The right forearm of a service robot is a shell in two halves round a 20 mm steel tube, and this is the half that guests see from the side. The datum is the elbow, on the line of the tube's level axis; the tube comes down out of the upper arm, bends forward at a radius of 40 mm, and runs level and straight from 40 mm ahead of the datum. The inner half meets this one in the upright plane through that axis. It brings five 2.9 mm tapping screws from its side, which reach 9 mm past that plane: 60 and 165 mm ahead, each 20 mm above and below the axis, and one on the axis's level 42 mm behind. An upper arm enters from above, its centre 3.5 mm outboard and its end 26 mm above the axis; it is 49 mm wide and 56 mm deep there, and about 53 by 58 mm where it passes the shell's top edge. The hand begins 192 mm ahead, and its outer face lies 20 mm outboard. The shell may stand out 50 mm and reach 260 mm ahead. Loads on the hand go into the tube. Yearly need: 100.

No screw should show on this side, so the half has only blind pilots and the screws pull it inward. It is sintered in PA12, which forms the rounded shell, its ribs and its bosses in one piece without a tool, and is then sanded and painted.

The wall is 2.5 mm thick, except past the wrist, where the cheek is solid and up to 14 mm thick. Three cross ribs, 3.5 to 4 mm thick, have half-round seats for the tube. The half stops 0.15 mm short of the meeting plane, so the screws close on the tube before the edges touch, and friction keeps the shell from turning. Five 10 mm bosses have 2.3 mm pilots.

The outer cheek runs on past the wrist to 240 mm ahead and covers the joint with the hand; it stays 0.6 mm clear of the hand's outer face. The opening for the upper arm is 4 mm larger all round than the arm's end. The arm widens upward, so at the shell's top edge about 2 mm is left on the outboard side to take up errors in the bent tube.

The part in CadQuery (millimetres):

```python
"""Right forearm outer, drawn as the left one and mirrored.

The origin is on the floor under the robot's middle: the elbow lies at (-208, 0, 895), -y is ahead, -x outboard and z up.
"""

import math
import cadquery as cq

SIDES = (1, -1)  # left, right
PILOT = {2.2: 1.7, 2.9: 2.3}  # pilot hole by tapping screw
ARM_X, ELBOW_Z, ARM_WALL = 212, 895, 2.5
UPPER_ARM = [((159, 1067), (159, 1183), 45), ((165, 1068), (187, 1166), 42), ((171, 1062), (213, 1133), 38), ((175, 1050), (231, 1082), 35),
             ((180, 1015), (240, 1024), 32), ((183, 970), (241, 972), 31), ((187, 918), (236, 918), 28)]  # inner x z, outer x z, half depth
FOREARM_Y, FOREARM_L, FOREARM_H, FOREARM_W, FOREARM_ROUND, FOREARM_FULL = -88, 304, 86, 62, 12, 3
HAND_X = 203
HAND = [(-188, 46, 72), (-215, 49, 76), (-243, 50, 78), (-265, 48, 74), (-281, 40, 63), (-291, 27, 44), (-295, 12, 22)]  # y, width, height
CORE_D = 20
CORE_X = 208
WRIST_Y = -192
ARM_NIP = 0.3
FORE_SADDLES = (-60, -165)
FORE_SCREW_SPAN = 40
ELBOW_SCREW_Y = 42
FORE_SCREWS = [(y, ELBOW_Z + s * FORE_SCREW_SPAN / 2) for y in FORE_SADDLES for s in SIDES] + [(ELBOW_SCREW_Y, ELBOW_Z)]


def slab(x, y, z):
    """A block between limits."""
    return cq.Workplane("XY", origin=(x[0], y[0], z[0])).box(x[1] - x[0], y[1] - y[0], z[1] - z[0], centered=False)


def ring(points):
    edge = cq.Edge.makeSpline(points, periodic=True, parameters=list(range(len(points) + 1)))
    return cq.Wire.assembleEdges([edge])


def oval(x, w, h, full, count=32):
    """A closed section across x: full is 2 for an ellipse, 4 for nearly square."""
    turns = [2 * math.pi * k / count for k in range(count)]
    reach = [(abs(math.cos(t)) ** full + abs(math.sin(t)) ** full) ** (-1 / full) for t in turns]
    return ring([cq.Vector(x, FOREARM_Y + w / 2 * r * math.cos(t), ELBOW_Z + h / 2 * r * math.sin(t)) for t, r in zip(turns, reach)])


def forearm(wall=0):
    """The left forearm: a long oval with flat cheeks and rounded edges."""
    r, flat, sections = FOREARM_ROUND - wall, FOREARM_W / 2 - FOREARM_ROUND, []
    edge = [(flat + r * math.sin(math.radians(a)), r * (1 - math.cos(math.radians(a)))) for a in (0, 20, 40, 60, 80)]
    half = [(flat * k / 7, 0) for k in (1, 3, 5)] + edge
    for x, drop in [(-x, drop) for x, drop in half[::-1]] + half:
        less = 2 * (wall + drop)
        sections.append(oval(ARM_X + x, FOREARM_L - less, FOREARM_H - less, FOREARM_FULL))
    return cq.Workplane(obj=cq.Solid.makeLoft(sections))


side = (CORE_X + ARM_NIP / 2, CORE_X + 50)
high, ((x0, z0), (x1, _), deep) = (ELBOW_Z - 60, ELBOW_Z + 60), UPPER_ARM[-1]
cheek = HAND_X + max(w for y, w, h in HAND) / 2 + 0.6

left = slab(side, (-300, 100), high).cut(forearm(ARM_WALL))
for y in (*FORE_SADDLES, WRIST_Y + 2):
    left = left.union(slab(side, (y - 2, y + 2), high))
bosses = cq.Workplane("YZ", origin=(side[0], 0, 0)).pushPoints(FORE_SCREWS).circle(10 / 2).extrude(45)
left = left.union(bosses)
# the outer cheek runs on past the wrist
left = left.union(slab((cheek - 1, side[1]), (-300, WRIST_Y + 1), high))
left = left.intersect(forearm())
left = left.cut(slab((0, cheek), (-300, WRIST_Y + 0.5), high))

# the upper arm enters here
upper_arm = (
    cq.Workplane("XY", origin=((x0 + x1) / 2, 0, z0))
    .ellipse((x1 - x0) / 2 + 4, deep + 4)
    .extrude(FOREARM_H)
)
core = cq.Workplane("XZ", origin=(CORE_X, 0, ELBOW_Z)).circle(CORE_D / 2).extrude(-WRIST_Y)
pilots = cq.Workplane("YZ", origin=(CORE_X, 0, 0)).pushPoints(FORE_SCREWS).circle(PILOT[2.9] / 2).extrude(11)
left = left.cut(upper_arm).cut(core).cut(pilots)

result = left.mirror("YZ")
```
